- Turned by a winch motor, it releases a coil brake and drives the follower through the coil's end.
- Datum: the follower's disc face; z toward the motor.
- Motor shaft: 10 mm with a flat 4 mm from its axis, from z 14.7 to 24.8; below that, a 6 mm pilot.
- Follower: half a crown, radius 8.5 to 12.5 mm, up to z 14.5, its ends 2 mm short of the centre plane; a central boss of 5.7 mm radius.
- Spring: 1.6 mm wire in a 34 mm sleeve. Its two ends point inward on opposite sides, between 8.1 and 12.6 mm radius.
- Torque: 1.1 N m, either way, before gear losses.
- Greased and shut in.
- Yearly need: 20,000.

The spring's ends lie on opposite sides, so one claw can push either of them: half a crown of 8.5 to 12.5 mm radius, facing the follower's. It stops 2 mm short of the centre plane, which leaves a 4 mm gap for each 1.6 mm wire end. The claw pushes with about 1.1 N m / 10.5 mm = 105 N on a thin wire, so the surface must be hard. I use case-hardened 16MnCr5.

Claw, disc and flatted hole would be slow to mill. At 20,000 a year, metal injection moulding forms them in one go. It asks for draft, 0.7° on the claw and 0.4° in the hole, and for no undercuts.

The claw is 14.5 mm high and ends 0.2 mm from the follower's disc. Its own disc, 33 mm across and 3 mm thick, turns inside the sleeve. A hub brings the grip on the shaft's flat to 10 mm, with 0.15 mm of play at the mouth.

The part in CadQuery (millimetres):

```python
"""Brake driver. z = 0 is the disc's face at the claw's foot, at z 14.7 in the brief; here z runs the other way, toward the follower."""

import math

import cadquery as cq

DISC_R, DISC_T, CLAW_R, CLAW_H, CLAW_GAP = 16.5, 3, (8.5, 12.5), 14.5, 2
DRIVER_HUB = 10
MOTOR_SHAFT = 10
MOTOR_FLAT = 4


def brake_claw():
    """A disc under z = 0 with half a crown on it; a spring end lies at each side of the crown."""
    crown = (
        cq.Sketch()
        .circle(CLAW_R[1])
        .circle(CLAW_R[0], mode="s")
        .push([(0, CLAW_GAP - DISC_R)])
        .rect(2 * DISC_R, 2 * DISC_R, mode="s")
        .reset()
        .vertices()
        .fillet(0.5)
        .reset()
    )
    claw = cq.Workplane("XY").placeSketch(crown).extrude(CLAW_H, taper=0.7)
    return cq.Workplane("XY").circle(DISC_R).extrude(-DISC_T).union(claw)


hole_r = MOTOR_SHAFT / 2 + 0.15
flat_x = MOTOR_FLAT + 0.15
flat_y = math.sqrt(hole_r**2 - flat_x**2)
hole = (
    cq.Workplane("XY", origin=(0, 0, -DRIVER_HUB))
    .moveTo(flat_x, -flat_y)
    .lineTo(flat_x, flat_y)
    .threePointArc((-hole_r, 0), (flat_x, -flat_y))
    .close()
    .extrude(DRIVER_HUB, taper=0.4)
)
hub = (
    cq.Workplane("XZ")
    .polyline([(0, -DRIVER_HUB), (7.8, -DRIVER_HUB), (8, 0), (0, 0)])
    .close()
    .revolve(360, (0, 0, 0), (0, 1, 0))
)
driver = brake_claw().union(hub).cut(hole)

result = driver
```
